This sleeve turns a mortar nozzle about a fixed 65 mm feed tube, at 60 rpm and up to 40 N m. Depths run down from the housing's top face.

- Pulley: 90 mm bore, 12 to 46, with a 6 x 6 x 22 key centred at 31. A snap ring for a 90 mm shaft, 2.5 thick, holds it from above.
- Two ball bearings 90 x 125 x 18, at 46 to 64 and 101 to 119, with a spacer between.
- The housing ends at 131; its mouth is 116 wide. From above, the fixed mortar funnel reaches down into it to 4.
- Seals on the feed tube: 65 x 80 x 8 at 140 to 148, 65 x 85 x 8 at 152 to 160. Grease is pumped in between, through an M6 x 1 nipple.
- Nozzle: seats at 171, flange 125 across, 85 mm pilot 10.5 high, four M6 on a 106 mm circle at 45, 135, 225 and 300 degrees.

Leaked mortar must never reach the bearings. Washed daily; six a year.

Bearings, seals and nozzle share one axis, so the sleeve is turned from 304 hollow bar.

The sleeve starts at 5, 1 mm under the funnel. Outside, a 90.02 mm seat takes bearings and pulley down to a 100 mm shoulder at 119. A groove 2.7 mm wide above the pulley holds the snap ring. The key seat is 3.5 mm deep: 40 N m puts 890 N on the key, about 22 MPa on its exposed side.

The 68 mm bore clears the feed tube by 1.5 mm. Below it, seats of 80 and 85 mm step outward, so both seals go in from below. The upper seal's rim is 0.3 mm wider than its seat, and a sharp mouth would shave it, so the 80 mm seat has a lead-in at 152, 0.8 mm deep and 1.5 mm long, like the lower seat's. The rim also slides over the grease duct's inner edge, which is therefore rounded by hand. The nozzle's pilot enters the lower seat and stops 0.5 mm under its seal.

The 140 mm flange starts at 133, 2 mm under the housing. It has the M6 threads for the nozzle and a 3 mm grease duct at 150, between the seals, with an M6 thread for the nipple at its outer end. Two 4 mm weep holes at 137 drain any leak above the seals and below the bearings.

CAD program (CadQuery, mm):

```python
"""Swivel sleeve. z = 0 is the housing's top face and z runs up, so depths are negative here."""

import math
import cadquery as cq

PITCH = {3: 0.5, 4: 0.7, 5: 0.8, 6: 1, 8: 1.25, 10: 1.5, 12: 1.75, 16: 2, 20: 2.5}
THREAD_L = {4: 10, 6: 14, 8: 20, 10: 20, 12: 24}
BEARING_FIT = 0.02
SWIVEL_H = 131
SHAFT_CLIP = (87.6, 94.4, 2.5)
CLIP_PLAY = 0.2
SWIVEL_BEARING, SWIVEL_BEARING_Z = (90, 125, 18), (-119, -64)  # 61918
PULLEY_TOP = -12
FEED_D = 65
SWIVEL_SEAL, SWIVEL_SEAL_Z, BACK_SEAL, BACK_SEAL_Z = (FEED_D, 85, 8), -160, (FEED_D, 80, 8), -148
GREASE_D, GREASE_Z, WEEP_D, WEEP_Z = 3, -150, 4, -137
SLEEVE_TOP, SLEEVE_END, SLEEVE_FLANGE, SLEEVE_FLANGE_H, SLEEVE_BORE = -5, -171, 140, 23, 68
SLEEVE_KEY, SLEEVE_KEY_Z, SLEEVE_KEY_SEAT = (6, 6, 22), -31, 41.5  # DIN 6885
NOZZLE_FLANGE = 125
NOZZLE_PCD = 106
NOZZLE_ANGLES = (45, 135, 225, 300)


def circle_of(pcd, angles=(45, 135, 225, 315)):
    return [(pcd / 2 * math.cos(math.radians(a)), pcd / 2 * math.sin(math.radians(a))) for a in angles]


def drilled_depth(d, thread):
    return round(thread + 3 * PITCH[d] + 0.3 * d, 1)


NOZZLE_SCREWS = circle_of(NOZZLE_PCD, NOZZLE_ANGLES)


def blind_thread(d):
    """The room of a blind tapped hole that enters toward -z: the thread, and the core drill's run beyond it."""
    core, depth = (d - PITCH[d]) / 2, drilled_depth(d, THREAD_L[d])
    return (
        cq.Workplane("XZ")
        .polyline([(0, 0), (0, -depth), (core, 0.6 * core - depth), (core, -THREAD_L[d]), (d / 2, -THREAD_L[d]), (d / 2, 0)])
        .close()
        .revolve(360, (0, 0, 0), (0, 1, 0))
    )


def sleeve_lines():
    """(radius, z) outside and inside, each from the top down."""
    seat, shoulder, flange = (SWIVEL_BEARING[0] + BEARING_FIT) / 2, SWIVEL_BEARING_Z[0], -SWIVEL_H - 2
    back, main = (BACK_SEAL[1] / 2, BACK_SEAL_Z + BACK_SEAL[2]), (SWIVEL_SEAL[1] / 2, SWIVEL_SEAL_Z + SWIVEL_SEAL[2])
    outside = [(seat - 1, SLEEVE_TOP), (seat, SLEEVE_TOP - 1), (seat, shoulder), (seat + 5, shoulder), (seat + 5, flange),
               (SLEEVE_FLANGE / 2, flange), (SLEEVE_FLANGE / 2, flange - SLEEVE_FLANGE_H), (NOZZLE_FLANGE / 2, SLEEVE_END)]
    inside = [(SLEEVE_BORE / 2, SLEEVE_TOP), (SLEEVE_BORE / 2, back[1]), back, (back[0], main[1] + 1.5), (back[0] + 0.8, main[1]),
              main, (main[0], SLEEVE_END + 1.5), (main[0] + 0.8, SLEEVE_END)]
    # the bore's second point is the back seal's shoulder, so each corner appears once
    return outside, inside


outside, inside = sleeve_lines()
sleeve = cq.Workplane("XZ").polyline(inside + outside[::-1]).close().revolve(360, (0, 0, 0), (0, 1, 0))

clip_groove = (
    cq.Workplane("XY", origin=(0, 0, PULLEY_TOP))
    .circle(SHAFT_CLIP[0] / 2 + 5)
    .circle(SHAFT_CLIP[0] / 2)
    .extrude(SHAFT_CLIP[2] + CLIP_PLAY)
)
keyway = (
    cq.Workplane("YZ", origin=(SLEEVE_KEY_SEAT, 0, SLEEVE_KEY_Z))
    .slot2D(SLEEVE_KEY[2], SLEEVE_KEY[0], 90)
    .extrude(SLEEVE_KEY[1])
)
sleeve = sleeve.cut(clip_groove).cut(keyway)

nozzle_thread = blind_thread(6).rotate((0, 0, 0), (1, 0, 0), 180)
for x, y in NOZZLE_SCREWS:
    sleeve = sleeve.cut(nozzle_thread.translate((x, y, SLEEVE_END)))

grease_thread = blind_thread(6).rotate((0, 0, 0), (0, 1, 0), 90).translate((SLEEVE_FLANGE / 2, 0, GREASE_Z))
# its inner edge is rounded by hand: the upper seal slides over it
grease_hole = cq.Workplane("YZ", origin=(0, 0, GREASE_Z)).circle(GREASE_D / 2).extrude(SLEEVE_FLANGE / 2)
sleeve = sleeve.cut(grease_thread).cut(grease_hole)

# what passes both seals runs out here, below the bearings
weep_hole = cq.Workplane("XZ", origin=(0, 0, WEEP_Z)).circle(WEEP_D / 2).extrude(SLEEVE_FLANGE, both=True)
sleeve = sleeve.cut(weep_hole)

result = sleeve
```
